A hand-lifted machine door of about 8.8 kg hangs on two ropes, and each rope needs a weight at its other end. The door should stay where it is left and never rise by itself. Each weight runs in a shaft 40 x 38 mm inside a door post. With the door shut the weight's top is 1,020 mm above the shaft's lower end, which is open to the room below, and it travels 516 mm down from there. It should stay inside the shaft. The rope ends in a terminal with an M6 stud 10 mm long. The air is damp. 50 pieces a year.

Half the door is 4.4 kg, and the weight should come out a little lighter. The travel leaves 1,020 - 516 = 504 mm for its length.

Square steel bar fills the shaft best. At 35 mm square and 450 mm long it weighs 35² x 450 x 7.85 / 10⁶ = 4.33 kg. The pair is then 0.14 kg lighter than the door, so the door can't rise, and a little friction holds it where it is left. Round bar of 35 mm would need 573 mm for the same mass and come 69 mm out of the shaft's open end.

The bar clears the shaft by 2.5 and 1.5 mm a side and stops 54 mm above its lower end. It is S235, sawn to length, with one M6 thread 12 mm deep in the middle of its top, so that it hangs straight. Zinc plating keeps rust out of the shaft.

A plain bar would give the rope nothing to hold. The M6 is cut 12 mm deep in a 5 mm hole 14 mm deep, so the terminal's 10 mm stud goes right in with 2 mm of thread to spare.

CAD program (CadQuery, mm):

```python
"""Counterweight. The origin is the middle of its top, and the bar hangs down from there to z = -450."""

import cadquery as cq

WEIGHT = (35, 450)
PITCH = {6: 1}
TAP_DRILL = {6: 5}

d, depth = 6, 12  # for the rope's terminal


def drilled_depth(d, depth):
    """How deep a blind tapped hole is drilled at full size."""
    return depth + 2 * PITCH[d]


r, deep = d / 2, -depth
core, end = TAP_DRILL[d] / 2, -drilled_depth(d, depth)
contour = [(0, 0.5), (r, 0.5), (r, deep), (core, deep), (core, end), (0, end - 0.6 * core)]
tapped_hole = cq.Workplane("XZ").polyline(contour).close().revolve(360, (0, 0), (0, 1))

a, length = WEIGHT
result = (
    cq.Workplane("XY")
    .rect(a, a)
    .extrude(-length)
    .cut(tapped_hole)
)
```
